A robot's wrist reducer is driven one to one by a toothed belt, HTD 5 mm pitch and 9 mm wide, from a motor pulley with 24 teeth. Starting at the outer face of the bearing on the reducer's shaft, the 14 mm shaft projects 9 mm, with a 5 mm key and an M5 thread in its end; the bearing's inner ring is 24 mm across and the fixed seal round it lies 0.6 mm deeper, a fixed lip of 29 mm bore surrounds the first 1 mm, and the belt runs between 4 and 13 mm. A loose flange, with a boss 4 mm deep in the pulley's bore, will close the outer side of the belt and clamp the pulley against the bearing. The pulley passes 2.6 N m at starts, reaches 5,500 rpm, runs dry under a cover, and is needed 300 times a year.

One to one sets 24 teeth, so the pulley is 37 mm over its teeth. Belt pull at the start is 2.6 / 0.019 = 137 N. That is little, and at 5,500 rpm low inertia counts, so 6061 aluminium suits. It is turned, then the grooves are milled and the keyway broached.

The pulley is 13.5 mm long. A short 26 mm hub passes inside the fixed lip and bears on the bearing's inner ring. It overhangs that ring by 1 mm all round, and clears the seal by 0.6 mm. One flange of 44 mm diameter is turned in one piece with it. The other side stays open, so that the belt can be slid on and the grooves milled in from that end. The 10 mm of teeth leave the belt 0.5 mm at each side.

The bore goes on 4.5 mm past the shaft's end, room for the loose flange's boss with 0.5 mm to spare. Clamping force therefore goes through the pulley to the bearing.

The model, in CadQuery:

```python
"""Wrist pulley. The bearing's outer face is at z = 1, and z points outward along the shaft."""

import math
import cadquery as cq

PULLEY_TEETH = 24
BELT_PITCH = 5
PULLEY_LONG = 14.5
PULLEY_R = PULLEY_TEETH * BELT_PITCH / (2 * math.pi) - 0.57

SHAFT_D, KEY = 14, 5
KEY_TOP = SHAFT_D / 2 + 2
KEYWAY_TOP = KEY_TOP + 0.3

PULLEY_RIM_R, PULLEY_TEETH_Z = 22, 4.5
GROOVE_R, TOOTH_HIGH, GROOVE_FLARE, TOOTH_ROUND = 1.6, 2.16, 6, 0.5       # HTD 5M grooves
WRIST_PULLEY_HUB = -1


def polar(r, angle, about=(0, 0)):
    return about[0] + r * math.cos(math.radians(angle)), about[1] + r * math.sin(math.radians(angle))


def turned(point, angle):
    x, y = point
    return polar(math.hypot(x, y), math.degrees(math.atan2(y, x)) + angle)


def pulley_outline():
    centre = (PULLEY_R - TOOTH_HIGH + GROOVE_R, 0)
    foot = polar(GROOVE_R, 90 + GROOVE_FLARE, centre)
    # the flared flank runs from the foot out to the tip circle
    way = polar(1, GROOVE_FLARE)
    along = foot[0] * way[0] + foot[1] * way[1]
    flank = math.sqrt(along**2 + PULLEY_R**2 - foot[0]**2 - foot[1]**2) - along
    mouth = polar(flank, GROOVE_FLARE, foot)

    step = 360 / PULLEY_TEETH
    sketch = cq.Workplane("XY", origin=(0, 0, PULLEY_TEETH_Z)).moveTo(*turned((mouth[0], -mouth[1]), step / 2))
    for k in range(PULLEY_TEETH):
        angle = (k + 0.5) * step
        sketch = (
            sketch
            .lineTo(*turned((foot[0], -foot[1]), angle))
            .threePointArc(polar(PULLEY_R - TOOTH_HIGH, angle), turned(foot, angle))
            .lineTo(*turned(mouth, angle))
            .threePointArc(polar(PULLEY_R, angle + step / 2), turned((mouth[0], -mouth[1]), angle + step))
        )
    return sketch.close()


hub = WRIST_PULLEY_HUB

teeth = (
    pulley_outline()
    .extrude(PULLEY_LONG - PULLEY_TEETH_Z)
    .edges("|Z")
    .filter(lambda e: math.hypot(e.Center().x, e.Center().y) > PULLEY_R - 0.01)
    .fillet(TOOTH_ROUND)
)
rim = cq.Workplane("XY", origin=(0, 0, 3)).circle(PULLEY_RIM_R).extrude(PULLEY_TEETH_Z - 3)

wheel = (
    cq.Workplane("XY", origin=(0, 0, -hub))
    .circle(13)
    .extrude(3 + hub)
    .union(rim)
    .union(teeth)
    .faces(">Z")
    .workplane(origin=(0, 0, 0))
    .hole(SHAFT_D)
    .faces("<Z")
    .edges(cq.selectors.RadiusNthSelector(0))
    .chamfer(0.5)
)

keyway = cq.Workplane("XY", origin=(0, 0, -hub)).box(KEYWAY_TOP, KEY, PULLEY_LONG, centered=(False, True, False))

result = wheel.cut(keyway)
```
